In a robot arm's channel, this piece carries the drive screw's bearings under 500 N of thrust and centres one end of the motor's 56 mm stator, whose 50 mm winding stands out 6 mm. Let x run from the stack's end toward the arm's tip and z up from the channel's two ledges, whose inner edges are 61 mm apart, with shoulders 92 mm apart and the channel's floor at z -16: the axis is at z 18, the 28 mm bearings fill x 12 to 28 and are held by a 44 mm ring with four M3 screws on a 36 mm circle, and M5 threads lie in the ledges at x 8 and 24, y ±39. The motor is drawn up by M4 screws on a 48 mm square, the arm's cover screws down at x 23, y ±15, z 53.5 and has ribs 70 mm apart that hang to z 48, and the slider comes back to x 53 and needs two 18 mm long M4 stops at y ±27, z 36; 200 are needed a year.

Motor and bearings share one axis, so their seats are bored together in one block of 6061. The stator's seat is 56 mm wide and 3 mm deep, enough to centre the ground stack. A 51 mm room behind it takes the winding and the retaining ring.

The bearing seat is 0.2 mm shallower than the pair, so the ring clamps the outer rings and not the block.

Wings 12 mm thick stand on the ledges. They are 91.9 mm wide between shoulders 92 mm apart, which sets the axis sideways without dowels. A 58 mm keel goes down between the ledges to make room for the bore.

The block ends at x = 32. With 18 mm stops that leaves 3 mm before the slider touches them. Above the wings it is 66 mm wide and rises to the cover, which it supports.

The part in CadQuery (millimetres):

```python
"""Y bearing block. Here x starts at the channel's rear end, 72 mm behind the stack's end, and z at the channel's base, 20 mm below the ledges."""

import math
import cadquery as cq

PITCH = {3: 0.5, 4: 0.7}
TAP_DRILL = {3: 2.5, 4: 3.3}
CLEAR = {5: 5.5}
DIAGONALS = (45, 135, 225, 315)
LEAD_IN = 0.5
RAIL_W = 15  # size 15 low profile guide
BEARING_D, BEARING_W = 28, 8  # B7001
NIP = 0.2  # a retainer stands this far off its housing, so that it clamps the outer rings
BUFFER_M, BUFFER_THREAD = 4, 8.5
SEAT = 20  # height of the ledges above the channel's base
SCREW_Z = 38
RAIL_Y = 38.5
COVER_UNDER = 73.5
COVER_SCREW_X, COVER_SCREW_Y = 95, 15
BUFFER_Y, BUFFER_Z = 27, 56
Y_SHOULDER = RAIL_Y + RAIL_W / 2
Y_REGISTER = Y_SHOULDER - 0.05
KEEL, WING, HALF, BOLT_Y = (29, 8), 32, 33, 39  # section of the block
X0, X1 = 69, 104
REGISTER, ROOM, BEARING, THROUGH = 3, 51, 84, 22
BOLTS = (80, 96)
TIE = 24
RETAINER_CIRCLE = 36
STATOR_D = 56


def both(v):
    return (-v, v)


def circle_of(d, angles):
    return [(d / 2 * math.cos(math.radians(a)), d / 2 * math.sin(math.radians(a))) for a in angles]


def whole(half):
    """An outline from its right half."""
    return [*half, *((-a, b) for a, b in reversed(half))]


def tap(body, face, spots, m, depth):
    """A blind thread, with the tap drill's run-on. A negative depth goes against the face's normal."""
    run_on = math.copysign(2 * PITCH[m], depth)
    body = body.copyWorkplane(face).pushPoints(spots).circle(m / 2).cutBlind(depth)
    return body.copyWorkplane(face).pushPoints(spots).circle(TAP_DRILL[m] / 2).cutBlind(depth + run_on)


floor = BEARING + NIP
bearing_end = floor + 2 * BEARING_W - NIP

# The winged section that stands on the ledges, registered between the rail shoulders.
section = whole([KEEL, (KEEL[0], SEAT), (Y_REGISTER, SEAT), (Y_REGISTER, WING), (HALF, WING), (HALF, COVER_UNDER)])
body = cq.Workplane("YZ", origin=(X0, 0, 0)).polyline(section).close().extrude(X1 - X0)
body = (
    body.copyWorkplane(cq.Workplane("XY", origin=(0, 0, SEAT)))
    .pushPoints([(x, y) for x in BOLTS for y in both(BOLT_Y)])
    .circle(CLEAR[5] / 2)
    .cutBlind(WING - SEAT)
)
top = cq.Workplane("XY", origin=(0, 0, COVER_UNDER))
body = tap(body, top, [(COVER_SCREW_X, y) for y in both(COVER_SCREW_Y)], 4, -9)

bore = (
    cq.Workplane("XY", origin=(0, 0, SCREW_Z))
    .polyline([
        (X0, 0),
        (X0, STATOR_D / 2 + LEAD_IN),  # the stator is centred by its ground stack
        (X0 + LEAD_IN, STATOR_D / 2),
        (X0 + REGISTER, STATOR_D / 2),
        (X0 + REGISTER, ROOM / 2),
        (floor, ROOM / 2),
        (floor, BEARING_D / 2 + LEAD_IN),
        (floor + LEAD_IN, BEARING_D / 2),
        (bearing_end, BEARING_D / 2),
        (bearing_end, THROUGH / 2),
        (X1, THROUGH / 2),
        (X1, 0),
    ])
    .close()
    .revolve(360, (0, 0, 0), (1, 0, 0))
)
body = body.cut(bore)

retainer_face = cq.Workplane("YZ", origin=(floor, 0, SCREW_Z))
body = tap(body, retainer_face, circle_of(RETAINER_CIRCLE, DIAGONALS), 3, 6)
stator_face = cq.Workplane("YZ", origin=(X0, 0, SCREW_Z))
body = tap(body, stator_face, [(y, z) for y in both(TIE) for z in both(TIE)], 4, 11)
buffer_face = cq.Workplane("YZ", origin=(X1, 0, 0))
body = tap(body, buffer_face, [(y, BUFFER_Z) for y in both(BUFFER_Y)], BUFFER_M, -BUFFER_THREAD)

result = body
```
